Base of a slide-in module with two fans. Datum: centreline x, face of the faceplate's grille y (its 1.2 mm front plate lies ahead of this), underside z.

- Slides in a bay 93 x 42 mm; fixings flush outside.
- Faceplate tail, 90 x 39 mm, enters from y 19 to 28.5. Its M3 threads: floor x ±21, y 23; sides y 24.3, z 7.3 and 33.7.
- Two fans, 40 x 40 x 56 mm, drop in from above: axes x ±20.8, z 21, from y 33, with 0.5 mm film behind. Holes on a 32 mm square take M3 x 60 screws.
- Front cover: y 19 to 30, sides reaching 3.2 mm down from z 41.
- Rear cover: y 91 to 119, underside z 40; M3 threads inside the walls at y 103.5, z 35.5.
- Three board posts, 4.2 mm shanks: (±26.5, 113) and (0, 99).
- Two press-in guide pins, 3.5 mm holes: x ±28, z 7, seated at y 120.3.
- Faceplate pull 100 N; earths the module.
- 50,000 a year.

The fans reach z 41, so there is no height for a lid. The tray is a channel of 1 mm DC01 steel, zinc-plated for earthing, and 50,000 a year justifies a progressive die.

Tabs for the fans are cut from the floor beneath them and folded up, so they need no added pieces. They stand 56.8 mm apart for 56.5 mm of fan and film. The 0.3 mm lets the fans drop in, and the screws then close it. The rear tabs have drawn, tapped collars: 2.1 mm of thread, about four turns, where bare sheet would give two.

Flush screws sit in 120 degree countersinks 0.66 mm deep; a 90 degree cone of the same width would need 1.15 mm, more than the sheet. Reliefs 1.2 mm wide free the fan tabs beside their bends.

Two more tabs behind the rear edge carry the guide pins. The wall tops are cut down where the covers lie, with 0.15 mm between butting edges. The right wall also has a 3 x 11 mm slot.

The part in CadQuery (millimetres):

```python
"""Tray."""

import cadquery as cq

W, H, D = 92, 41, 119
T, R = 1, 0.8  # sheet, and inside radius of all its bends
BEND = T + R
SEAM = 19  # front edge of tray and front strap
STRAP_END, STRAP_LEG = 30, 3.2
REAR_STRAP = 91  # its front edge
LUG_Y = 103.5
GAP = 0.15  # between edges that butt
RELIEF = 1.2
SLOT_Y, SLOT_Z, SLOT_W, SLOT_H = 110, 15, 3, 11  # in the right wall
TAIL, TAIL_R = 0.5, 2  # flat before the bend of the tabs on the rear edges, and their corners
GUIDE_X, GUIDE_TAB_W, GUIDE_TAB_H, GUIDE_HOLE = 28, 13, 13.5, 3.5
M3, M3_CLEAR, COLLAR_H = 3, 3.3, 1.1
SINK_D = 5.6
SINK_CONE = 120
TOP_SCREW_X, TOP_SCREW_Y = 21, 23
SIDE_SCREW_Y, SIDE_SCREW_Z = 24.3, 13.2  # about mid-height
LUG_SCREW_Z = 35.5
FAN = 40
FAN_HOLES = 32
HALF = 28
FAN_X, FAN_Y, FAN_Z = 20.8, 61, T + FAN / 2
TAB_H = 8.7
TAB_FOOT = 5
TAB_TOP = 15.3
TAB_OUT = 19.7
TAB_HOLE = 3.4
TAB_R, TAB_SHOULDER, TAB_WINDOW = 2, BEND + 0.7, 10
TAB_PLAY = 0.3  # lets the fans drop in between the tabs; their screws then draw the tabs up to them
BAFFLE_T = 0.5
BOARD_T = 1.6
BOARD_Y = 107
STANDOFF_H = 6
POSTS = [(-26.5, 6), (26.5, 6), (0, -8)]
POST_SHANK, POST_FLARE = 4.2, 5.2  # the standoffs stand on their shoulders, and are flared flush under the tray
FLOAT = 0.4
GUIDE_Z = STANDOFF_H + (BOARD_T + FLOAT) / 2


def folded_tab(x0, x1, start, way, flat, height):
    """A tab that runs flat from y = start, forwards or backwards by way, and is then bent up."""
    return (
        cq.Workplane("YZ", origin=(x0, start, 0))
        .lineTo(way * flat, 0)
        .tangentArcPoint((way * BEND, BEND))
        .vLineTo(height)
        .hLine(-way * T)
        .vLineTo(BEND)
        .tangentArcPoint((-way * R, -R))
        .lineTo(0, T)
        .close()
        .extrude(x1 - x0)
    )


def box_between(x0, x1, y0, y1, z0, z1):
    return (
        cq.Workplane("XY")
        .box(abs(x1 - x0), abs(y1 - y0), abs(z1 - z0), centered=False)
        .translate((min(x0, x1), min(y0, y1), min(z0, z1)))
    )


TAB_SHAPES = [([TAB_FOOT - FAN_X, TAB_TOP - FAN_X, FAN_X - TAB_TOP, FAN_X - TAB_FOOT], [s * (FAN_X - FAN_HOLES / 2) for s in (-1, 1)]),
              *[(sorted(s * (FAN_X + x) for x in (TAB_FOOT, TAB_TOP, TAB_OUT, TAB_OUT)), [s * (FAN_X + FAN_HOLES / 2)]) for s in (-1, 1)]]
FRONT_ROOT = FAN_Y - HALF - TAB_PLAY - BEND
REAR_ROOT = FAN_Y + HALF + BAFFLE_T + BEND
TABS = [(root, way, shape) for root, way in ((FRONT_ROOT, 1), (REAR_ROOT, -1)) for shape, _ in TAB_SHAPES]
FAN_SCREWS = [(x, FAN_Z - FAN_HOLES / 2) for _, holes in TAB_SHAPES for x in holes]
WALL_SCREWS = [(SIDE_SCREW_Y, H / 2 - SIDE_SCREW_Z), (SIDE_SCREW_Y, H / 2 + SIDE_SCREW_Z), (LUG_Y, LUG_SCREW_Z)]


def tail_tab(width, height):
    """A tab turned up behind the rear edge of a sheet that lies on z = 0."""
    return folded_tab(-width / 2, width / 2, D, 1, TAIL, height).edges("|Y and >Z").fillet(TAIL_R)


tray = (
    cq.Workplane("XZ", origin=(0, SEAM, 0))
    .moveTo(-W / 2, H)
    .vLineTo(BEND)
    .tangentArcPoint((BEND, -BEND))
    .hLineTo(W / 2 - BEND)
    .tangentArcPoint((BEND, BEND))
    .vLineTo(H)
    .hLine(-T)
    .vLineTo(BEND)
    .tangentArcPoint((-R, -R))
    .hLineTo(BEND - W / 2)
    .tangentArcPoint((-R, R))
    .vLineTo(H)
    .close()
    .extrude(SEAM - D)
)
tray = tray.cut(box_between(-W, W, 0, STRAP_END + GAP, H - STRAP_LEG - GAP, H + 1))  # room for the straps
tray = tray.cut(box_between(-W, W, REAR_STRAP - GAP, D + 1, H - T, H + 1))

slot = box_between(W / 2 - T, W / 2, SLOT_Y - SLOT_W / 2, SLOT_Y + SLOT_W / 2, SLOT_Z - SLOT_H / 2, SLOT_Z + SLOT_H / 2)
tray = tray.cut(slot.edges("|X").fillet(T))

# countersunk from outside: right wall, left wall, floor
tray = (
    tray.copyWorkplane(cq.Workplane("YZ", origin=(W / 2, 0, 0)))
    .pushPoints(WALL_SCREWS)
    .cskHole(M3_CLEAR, SINK_D, SINK_CONE, T)
)
tray = (
    tray.copyWorkplane(cq.Workplane("ZY", origin=(-W / 2, 0, 0)))
    .pushPoints([(z, y) for y, z in WALL_SCREWS])
    .cskHole(M3_CLEAR, SINK_D, SINK_CONE, T)
)
tray = (
    tray.copyWorkplane(cq.Workplane("YX"))
    .pushPoints([(TOP_SCREW_Y, s * TOP_SCREW_X) for s in (-1, 1)])
    .cskHole(M3_CLEAR, SINK_D, SINK_CONE, T)
)
tray = (
    tray.copyWorkplane(cq.Workplane("YX"))
    .pushPoints([(BOARD_Y + y, x) for x, y in POSTS])
    .cskHole(POST_SHANK, POST_FLARE, 90, T)
)

for root, way, (x0, x1, x2, x3) in TABS:
    tray = tray.cut(box_between(x0 - RELIEF, x3 + RELIEF, root - way * R, root + way * TAB_WINDOW, 0, T))
    outline = (
        cq.Workplane("XZ")
        .polyline([(x0, 0), (x3, 0), (x3, TAB_SHOULDER), (x2, TAB_H), (x1, TAB_H), (x0, TAB_SHOULDER)])
        .close()
        .extrude(-D)
        .edges("|Y and >Z")
        .fillet(TAB_R)
    )
    tray = tray.union(folded_tab(x0, x3, root - way * R, way, R, TAB_H).intersect(outline))

tray = (
    tray.copyWorkplane(cq.Workplane("XZ", origin=(0, FRONT_ROOT + R, 0)))
    .pushPoints(FAN_SCREWS)
    .hole(TAB_HOLE, T)
)

# drawn collars behind the rear tabs
collars = (
    cq.Workplane("XZ", origin=(0, REAR_ROOT - R, 0))
    .pushPoints(FAN_SCREWS)
    .circle((M3 + T) / 2)
    .extrude(-COLLAR_H)
)
tray = (
    tray.union(collars)
    .copyWorkplane(cq.Workplane("XZ", origin=(0, REAR_ROOT - BEND, 0)))
    .pushPoints(FAN_SCREWS)
    .hole(M3, T + COLLAR_H)
)

for s in (-1, 1):
    tray = tray.union(tail_tab(GUIDE_TAB_W, GUIDE_TAB_H).translate((s * GUIDE_X, 0, 0)))
tray = (
    tray.copyWorkplane(cq.Workplane("XZ", origin=(0, D + TAIL + R, 0)))
    .pushPoints([(s * GUIDE_X, GUIDE_Z) for s in (-1, 1)])
    .hole(GUIDE_HOLE, T)
)

result = tray
```
